In each powered joint of a walking exoskeleton this part passes the strain wave gear's torque, 110 N m at peak and 184 N m for a moment, to the next limb; 240 are needed a year. It turns in the inner ring of a crossed roller bearing (70 bore, 13 wide), whose face toward the limb is the datum: there an output flange clamps the ring with six M4 screws on a 52 circle, two 4 mm dowels midway between screws, and a central spigot of 16.96, 1.5 long. On the gear side a 10 x 19 x 5 ball bearing lies from 2 to 7, the gear's cup seats at 7 with a boss of 40, nine M4 clearance holes and three 4.05 dowel holes evenly spaced on a 32 circle, the cup's 63 body starts at 9.2, and the room is 91 across up to 18.

The part is round and its fits must share one axis, so I turn it from 7075-T6 bar and cut the bolt circles on the mill.

A collar of 77 seats on the far side of the bearing ring. The near face stops 0.2 short of the ring's, so the flange's screws clamp the ring and not the hub.

A recess 1 deep and 40 across centres the cup. Nine M4 screws at 5.6 kN hold 9 x 5.6 x 0.15 x 16 mm = 121 N m by friction, above the peak. Three pressed dowels take the rest of the 184 N m: 63 / 0.016 = 4 kN if one bears alone. Their holes lie in position zones of 0.03. A pin of up to 4.012 in the cup's 4.05 has 0.038 of play, which leaves only 0.008 for the cup's own holes, so not every cup will go on. The cup must be ordered with dowel holes of 4.1, which leave 0.058.

The floor is 6.8 thick, enough for 1.6 diameters of M4 thread. The bore round the cup is 65, which leaves 1 all round. The ball bearing sits in a bore of 19.02 against a shoulder.

CAD program (CadQuery, mm):

```python
"""Output hub. The bearing ring's face toward the limb lies at Z = 17 (HOUSING_Z); Z runs toward the gear."""

import math
import cadquery as cq

LEAD_IN = 0.5
PRESS = 0.02  # a reamer so much under size grips an m6 pin; one so much over size lets it slide
HOUSING_Z = 17
ROLLER_BORE = 70
ROLLER_TOP = 30
NIP = 0.2  # the flange bears on the bearing's inner ring, which may be 0.1 thin, and stands off the hub by this much
HUB_Z = HOUSING_Z + NIP
CUP_BOSS = 40
CUP_Z = 24
HUB_BEARING_Z = 19
INPUT_OD = 19
INPUT_SEAT = round(INPUT_OD + 0.02, 2)  # H7, with retaining compound
DOWELS = [(0, -26), (0, 26)]


def ring(diameter, count, start=0.0):
    """The points of a bolt circle."""
    return [(diameter / 2 * math.cos(a), diameter / 2 * math.sin(a)) for a in (math.radians(start + 360 * k / count) for k in range(count))]


CUP_HOLES = ring(32, 12, 15)
CUP_DOWELS = CUP_HOLES[::4]  # of the reducer's momentary 184 N m they take the 63 that friction leaves: 4 kN, if one bears alone
CUP_SCREWS = [hole for hole in CUP_HOLES if hole not in CUP_DOWELS]
FLANGE_SCREWS = ring(52, 6)
HUB_PROFILE = [(9, HUB_Z), (ROLLER_BORE / 2 - LEAD_IN, HUB_Z), (ROLLER_BORE / 2, HUB_Z + LEAD_IN), (ROLLER_BORE / 2, ROLLER_TOP), (38.5, ROLLER_TOP), (38.5, 32.5), (38, 33), (32.5, 33), (32.5, CUP_Z + 1),
               (CUP_BOSS / 2 + 0.3, CUP_Z + 1), (CUP_BOSS / 2, CUP_Z + 0.7), (CUP_BOSS / 2, CUP_Z), (INPUT_SEAT / 2 + 0.3, CUP_Z), (INPUT_SEAT / 2, CUP_Z - 0.3), (INPUT_SEAT / 2, HUB_BEARING_Z), (8.5, HUB_BEARING_Z), (8.5, HUB_Z + LEAD_IN)]

hub = (
    cq.Workplane("XZ")
    .polyline(HUB_PROFILE)
    .close()
    .revolve(360, (0, 0), (0, 1))
    .copyWorkplane(cq.Workplane("XY", origin=(0, 0, CUP_Z + 1)))
    .pushPoints(CUP_SCREWS + FLANGE_SCREWS)
    .hole(4)
    .pushPoints(DOWELS)
    .hole(4.1)
    .pushPoints(CUP_DOWELS)
    .hole(4 - PRESS)
)

result = hub
```
